We need the cross member for the open box frames of a small field rover. It fits between two corner posts, 20 mm square, whose facing sides are 300 mm apart, and it lies flush with them. Corner brackets, panels and users' instruments fasten to it with M5 slot nuts, which must be able to sit anywhere along all four sides. The nut's neck is 5.8 mm wide. Its body is 10 mm wide and 3.4 mm deep below the slot's lips, and a sprung ball presses on the slot's floor 4.3 mm below them. The worst load is the whole payload, 150 N at mid-length, and three times that at a step. It is used outdoors in dry weather. We need 800 a year.

Nuts along all four sides ask for a slotted section, and 20 × 20 mm V-slot is a stock one in aluminium 6063-T6. It only has to be sawn square to 300 mm and anodised; the brackets do the joining, so the ends need no machining.

The slot is 6.2 mm between lips 1.8 mm thick, which leaves the nut's neck 0.4 mm of play. Inside it widens to 11 mm and is 6.1 mm deep in all, so the sprung ball finds its floor.

With the ends taken as free to turn, 150 N at mid-length bends it by 150 × 300 / 4 = 11,250 N·mm. The section's second moment is about 6,800 mm⁴, so the stress is 11,250 × 10 / 6,800 = 17 MPa, and 50 MPa at a step. That is far below yield, and the sag under the static load is about 0.2 mm. The 4.2 mm core hole stays unused.

The part in build123d (millimetres):

```python
"""Long profile."""

from build123d import *

PROFILE = 20
LONG_L = 300
PROFILE_R = 1.5
SLOT_W, SLOT_MOUTH = 6.2, 9.2  # between the lips, and across their V edges
SLOT_LIP, SLOT_DEPTH, SLOT_INSIDE = 1.8, 6.1, 11
SLOT_FLOOR = 5.7
CORE_HOLE = 4.2
CUT = Mode.SUBTRACT


def mirrored(half):
    """A closed outline from its half at +x."""
    return half + [(-x, y) for x, y in reversed(half) if x]


def profile_section():
    face = PROFILE / 2
    bevel = (SLOT_MOUTH - SLOT_W) / 2
    floor = face - SLOT_DEPTH
    slot = [(SLOT_MOUTH / 2, face), (SLOT_W / 2, face - bevel), (SLOT_W / 2, face - SLOT_LIP), (SLOT_INSIDE / 2, face - SLOT_LIP),
            (SLOT_INSIDE / 2, floor + (SLOT_INSIDE - SLOT_FLOOR) / 2), (SLOT_FLOOR / 2, floor)]
    with BuildSketch() as section:
        RectangleRounded(PROFILE, PROFILE, PROFILE_R)
        with PolarLocations(0, 4):
            Polygon(*reversed(mirrored(slot)), align=None, mode=CUT)
        Circle(CORE_HOLE / 2, mode=CUT)
    return section.sketch


with BuildPart() as profile:
    extrude(profile_section(), amount=LONG_L / 2, both=True)

result = profile.part
```
